Where a drone's right rear leg meets a crossbar, a spray lance also hinges. One fitting joins all three. Datum: the lance's hinge on the face under its eye; x outward, y rearward, z up.

- Leg: 28 mm tube through (-56, -8, 7), along (-0.18, -0.59, 0.79), held by bond and a 4.8 mm rivet.
- Crossbar: 22 mm tube along x through that point, ending 18 mm short of it, held by an M6 bolt 40 mm from the leg's axis.
- Lance: eye of 20 mm radius on z = 0, turning on an M6 shoulder screw, whose thread starts 2.6 mm under its shoulder and on which disc springs pull with about 1 kN. A 6 mm stop pin stands at (-13.2, 9.9). The lance weighs about 1 kg and is 607 mm long.
- The crossbar's end brings about 600 N at peak thrust.
- Spray and wash water. 20,000 a year.

Three axes at odd angles would make a poor weldment, and here they must hold their places to each other. A die casting in A380 over four slides sets them in one piece.

The leg's sleeve is 35 mm across and 66 mm long. Its way is cored from two sides and then bored to 28.1 mm for the bond. The crossbar's socket, 29 mm outside, reaches 62 mm from the leg's axis and stays as cast with slight draft, because the bolt fixes the bar. A boss 30 mm long carries that bolt, and a gusset 4 mm thick fills the corner between the sleeves, where the 600 N bends the joint.

The lance's lug is 10 mm thick at its root and 8.5 mm at the pivot, so that the M6 thread, which starts 2.6 mm down, holds over about one diameter, with two ribs beneath it against the lance's weight. Its top is faced so that the eye turns flat; the pivot is tapped and the stop pin's hole drilled from that same face. The cast top slopes for draft and falls by 0.7 mm from root to tip, so it is cast 1.15 mm over the finished face at its root, which leaves 0.45 mm to face off at the tip. From 0.75 mm at the root only 0.05 mm would be left there, less than a die casting scatters, and the facing might not clean up.

The model, in build123d:

```python
"""Rear tee right."""

import math
from build123d import *

REAR = 1
ARM_Z = 717
BOND = 0.1
FOOT_X = 360
LEAN = 13
LEG_D = 28
LEG_Y, RAKE = (-146, 0), (-13.5, 37)  # at the height of the arms
LEG_SOCKET_D = 35
BAR_Z = (399, 355)
BAR_D = 22
BAR_GAP = 18
TEE_SPAN, TEE_REACH, TEE_RIVET, BAR_BOLT_AT = (-42, 24), 62, 12, 40
LANCE_AT = (334, 281, 355)
LANCE_SWING = 106
EYE_R = 20
EYE_H = 13.5
STOP_R = 16.5
STOP_D = 6
LUG_R = 16
LUG_T = 9
LUG_RIBS = (-5.2, 14.2)


def tan(degrees):
    return math.tan(math.radians(degrees))


def polar(r, degrees):
    return r * math.cos(math.radians(degrees)), r * math.sin(math.radians(degrees))


def level(z, way=1):
    """A sketch plane at that height; way = -1 faces down, with x kept and y reversed."""
    return Plane((0, 0, z), x_dir=(1, 0, 0), z_dir=(0, 0, way))


def outline(points, radius=0):
    """A polygon as a face in XY; a third number on a point rounds that corner by itself."""
    clockwise = sum(a[0] * b[1] - a[1] * b[0] for a, b in zip(points, [*points[1:], points[0]])) < 0
    face = Face(Wire.make_polygon([(p[0], p[1], 0) for p in points[::-1 if clockwise else 1]]))
    for p in points:
        if r := p[2] if len(p) > 2 else radius:
            face = face.fillet_2d(r, [face.vertices().sort_by_distance((p[0], p[1], 0))[0]])
    return face if face.normal_at().Z > 0 else -face


def oblong(x0, x1, y0, y1, radius=0):
    return outline([(x0, y0), (x1, y0), (x1, y1), (x0, y1)], radius)


def pad(face, plane, height, draft=0, mode=Mode.ADD):
    """Extrudes an outline from a plane, with draft."""
    return extrude(plane.location * face, height, dir=plane.z_dir, taper=draft, mode=mode)


def pocket(face, plane, depth, draft=0):
    return pad(face, plane, depth, draft, Mode.SUBTRACT)


def cone(d, start, end, draft=0):
    """A round solid from one point to another, d across at the start."""
    way = Vector(end) - Vector(start)
    plane = Plane(start, z_dir=way)
    if draft:
        return Solid.make_cone(d / 2, d / 2 - way.length * tan(draft), way.length, plane)
    return Solid.make_cylinder(d / 2, way.length, plane)


def boss(d, start, end, draft=0):
    add(cone(d, start, end, draft))


def drilled(holes):
    """Cuts a list of holes, each (diameter, mouth, direction, depth[, how it is finished])."""
    add([cone(d, at, Vector(at) + Vector(way).normalized() * depth) for d, at, way, depth, *_ in holes], mode=Mode.SUBTRACT)


DOWN = (0, 0, -1)
RIVET_HOLE = 4.9


def on_hoop(side, y, z):
    return Vector(side * (FOOT_X - z * tan(LEAN)), y, z)


def on_leg(side, end, z):
    return on_hoop(side, LEG_Y[end] + (ARM_Z - z) * tan(RAKE[end]), z)


def leg_frame(side, end, z):
    """x runs up the leg, z points outward, square to it."""
    up = (on_leg(side, end, 1) - on_leg(side, end, 0)).normalized()
    return Plane(on_leg(side, end, z), up, Vector(side, 0, 0) - up * (side * up.X))


def tee_frame(side, end):
    """x runs up the leg, y points inward, square to it."""
    leg = leg_frame(side, end, BAR_Z[end])
    return Plane(leg.origin, leg.x_dir, leg.y_dir)


def bar_way(end):
    """The crossbar's direction in its tee."""
    tee = tee_frame(1, end)
    return tee.to_local_coords(tee.origin + Vector(-1, 0, 0))


LEG_BORE = LEG_D + BOND
BAR_SOCKET_D = BAR_D + 7


def leg_cores(end):
    """The leg's way through a tee as it is cast: two cores that draw square to the bar, pass each other, and leave stock for the drill."""
    way, stock = bar_way(end), cone(LEG_D - 0.6, (TEE_SPAN[0], 0, 0), (TEE_SPAN[1], 0, 0))
    up = Vector(way.Y, -way.X)
    return [(cone(LEG_D - 1.4, Vector(x, 0, 0) + up * math.copysign(5, x), Vector(x, 0, 0) - up * math.copysign(75, x), 0.7) & stock).solid() for x in TEE_SPAN]


BAR_BOLT, BAR_BOSS = 6, (14, 30)


def tee_holes(end):
    return [(RIVET_HOLE, (TEE_RIVET, -LEG_SOCKET_D / 2, 0), (0, 1, 0), 4), (BAR_BOLT + 0.2, bar_way(end) * BAR_BOLT_AT + Vector(0, 0, BAR_BOSS[1] / 2), DOWN, BAR_BOSS[1])]


def tee_casting(end, lug=None):
    way, heel = bar_way(end), Vector(TEE_SPAN[0], LEG_SOCKET_D / 2)
    with BuildPart() as tee:
        boss(LEG_SOCKET_D, (TEE_SPAN[0], 0, 0), (TEE_SPAN[1], 0, 0))
        boss(BAR_SOCKET_D, (0, 0, 0), way * TEE_REACH)
        for z in (1, -1):
            extrude(outline([(p.X, p.Y) for p in (heel - Vector(0, 2), Vector(0, 15), way * (TEE_REACH - 6) - Vector(12, 0), heel + way * 13, heel)]), 2, dir=(0, 0, z))  # gusset
            boss(BAR_BOSS[0], way * BAR_BOLT_AT, way * BAR_BOLT_AT + Vector(0, 0, z * BAR_BOSS[1] / 2), 2)
        if lug:
            add(lug)
        add([*leg_cores(end), cone(BAR_D + 0.15, way * BAR_GAP, way * TEE_REACH, -0.6)], mode=Mode.SUBTRACT)
    return tee.part


LUG_TOP = LANCE_AT[2] - EYE_H / 2
LUG_FLAT = EYE_R + 4  # the faced part of the lug reaches so far in from the hinge


def lance_hinge(side):
    """On the lug's face under the lance's eye, square to the product."""
    return Plane((side * LANCE_AT[0], LANCE_AT[1], LUG_TOP))


def tee_on_lug(side):
    """Where a rear tee's own axes lie, seen from its lance hinge."""
    return lance_hinge(side).location.inverse() * tee_frame(side, REAR).location


def rear_tee_casting(side):
    """A tee with the lug of the lance's hinge; its origin is that hinge."""
    root = side * (on_leg(1, REAR, LUG_TOP).X + 4 - LANCE_AT[0])
    outward = Plane((root, 0, 0), (0, side, 0), (side, 0, 0))
    with BuildPart() as lug:
        pad(outline([(root, -LUG_R - 1), (side * LUG_R, 0.2 - LUG_R, 5), (side * LUG_R, LUG_R - 0.2, 4), (root, LUG_R + 1)]), level(-LUG_T - 1), LUG_T + 3)
        pad(oblong(-30, 30, -LUG_T, 1.15), outward, 75, 0.6, Mode.INTERSECT)  # leaves 0.45 to face off at the tip
        for y in LUG_RIBS:
            with BuildPart():
                pad(oblong(side * y - 2, side * y + 2, -LUG_T - 13, 2 - LUG_T), outward, abs(root) + 12, 0.6)
                split(bisect_by=Plane((0, 0, -LUG_T - 12), z_dir=(-side, 0, 1)))
    with BuildPart() as tee:
        add(tee_on_lug(side) * tee_casting(REAR, tee_on_lug(side).inverse() * lug.part))
    return tee.part


def stop_pin(side):
    return polar(STOP_R, 90 + side * LANCE_SWING / 2)


def rear_tee_holes(side):
    place = Plane(tee_on_lug(side))
    return [(d, place.from_local_coords(Vector(at)), place.from_local_coords(Vector(way)) - place.origin, depth) for d, at, way, depth in tee_holes(REAR)]


side = 1

with BuildPart() as tee:
    add(rear_tee_casting(side))
    add(tee_on_lug(side) * cone(LEG_BORE, (TEE_SPAN[0], 0, 0), (TEE_SPAN[1], 0, 0)), mode=Mode.SUBTRACT)
    pocket(oblong(-LUG_FLAT, LUG_FLAT, -25, 25), level(0), 3)
    drilled([*rear_tee_holes(side), (6, (0, 0, 0), DOWN, LUG_T), (STOP_D, (*stop_pin(side), 0), DOWN, LUG_T + 0.5)])

result = tee.part
```
